Two of these carry a locker's shelf, one on each side wall; the same part, turned round, should fit both. That makes 2,000 a year.

Measure from the middle of the line where the shelf's underside plane meets the wall: x into the wall, y along it, z up, in mm. Three M5 screws come through the wall at y −160, 0 and 160, z −15, in 5.8 holes.

The shelf is two loose halves, each 231 deep in y and 20 high. They stand on 10 wide folded lips, four in all, and their ends stop 1 short of the wall. They must not slide off forward or backward. Other panels begin at y ±239.

The shelf holds 20 kg spread out and weighs 26 N itself, so 113 N comes to each side. The air is damp.

An angle does the job: one leg on the wall, the other as a ledge. The wall leg is 26 mm high, which leaves 11 mm below the screws. The ledge is 22 mm wide, so the shelf bears on it almost fully.

Thickness follows from the ledge. If the shelf sags onto the ledge's free edge, 113 N acts about 19 mm from the bend. The load spreads on its way there, so I count 20 mm of ledge for each of the four lips: 2,150 / 30 mm³ = 72 N/mm² in 1.5 mm sheet, inside the 140 I allow for soft galvanised steel. At 1 mm it would see about 160 and yield.

The ledge turns up by 10 mm at both ends to keep the halves in. Between these tabs there is 467 mm for 462 mm of shelf. The rail is the same from either end, so it fits both walls. It is laser cut and folded three times.

CAD program (FreeCAD, mm):

```python
"""Shelf rail."""

import FreeCAD as App
import Part
from FreeCAD import Vector

PLATE = 1.5  # sheet thickness
RELIEF = 0.5  # a notch reaches this far past a bend
PLATE_NOTCH = 2 * PLATE + RELIEF
HOLE = 5.8
RAIL_Y, RAIL_PITCH = 58, 160
RAIL_YS = (RAIL_Y - RAIL_PITCH, RAIL_Y, RAIL_Y + RAIL_PITCH)
RAIL_L, RAIL_W, RAIL_H = 470, 22, 26
RAIL_TAB, RAIL_TAB_R = 10, 3
RAIL_DROP = 15  # from the ledge down to the screws

X_AXIS = Vector(1, 0, 0)
Y_AXIS = Vector(0, 1, 0)


def block(length, width, height, z):
    """A block from the ledge's free edge inward, centred along the rail, with its low side at z."""
    return Part.makeBox(length, width, height, Vector(-RAIL_W, -width / 2, z))


def edges_along(shape, axis, z):
    """The edges of a shape that run along an axis at height z."""
    return [
        e
        for e in shape.Edges
        if all(abs(v.Z - z) < 1e-5 for v in e.Vertexes)
        and abs(e.tangentAt(e.FirstParameter).dot(axis)) > 0.999
    ]


def bend_block(inset, radius):
    """A block inset from the angle's outer faces, rounded along the bend."""
    solid = block(RAIL_W - inset, angle_l, RAIL_H - inset, -RAIL_H)
    bend = [
        e for e in edges_along(solid, Y_AXIS, -inset) if e.CenterOfMass.x > -RAIL_W / 2
    ]
    return solid.makeFillet(radius, bend)


# An angle whose ledge is turned up at both ends to keep the shelf
angle_l = RAIL_L - 2 * PLATE_NOTCH
angle = bend_block(0, 2 * PLATE).cut(bend_block(PLATE, PLATE))

ledge_w = RAIL_W - PLATE_NOTCH
outer = block(ledge_w, RAIL_L, RAIL_TAB + PLATE, -PLATE)
outer = outer.makeFillet(2 * PLATE, edges_along(outer, X_AXIS, -PLATE))
inner = block(ledge_w, RAIL_L - 2 * PLATE, RAIL_TAB, 0)
inner = inner.makeFillet(PLATE, edges_along(inner, X_AXIS, 0))
ledge = outer.cut(inner)
ledge = ledge.makeFillet(RAIL_TAB_R, edges_along(ledge, Y_AXIS, RAIL_TAB))

holes = [
    Part.makeCylinder(HOLE / 2, PLATE, Vector(-PLATE, y - RAIL_Y, -RAIL_DROP), X_AXIS)
    for y in RAIL_YS
]

result = angle.fuse(ledge).cut(Part.makeCompound(holes)).removeSplitter()
Part.show(result)
```
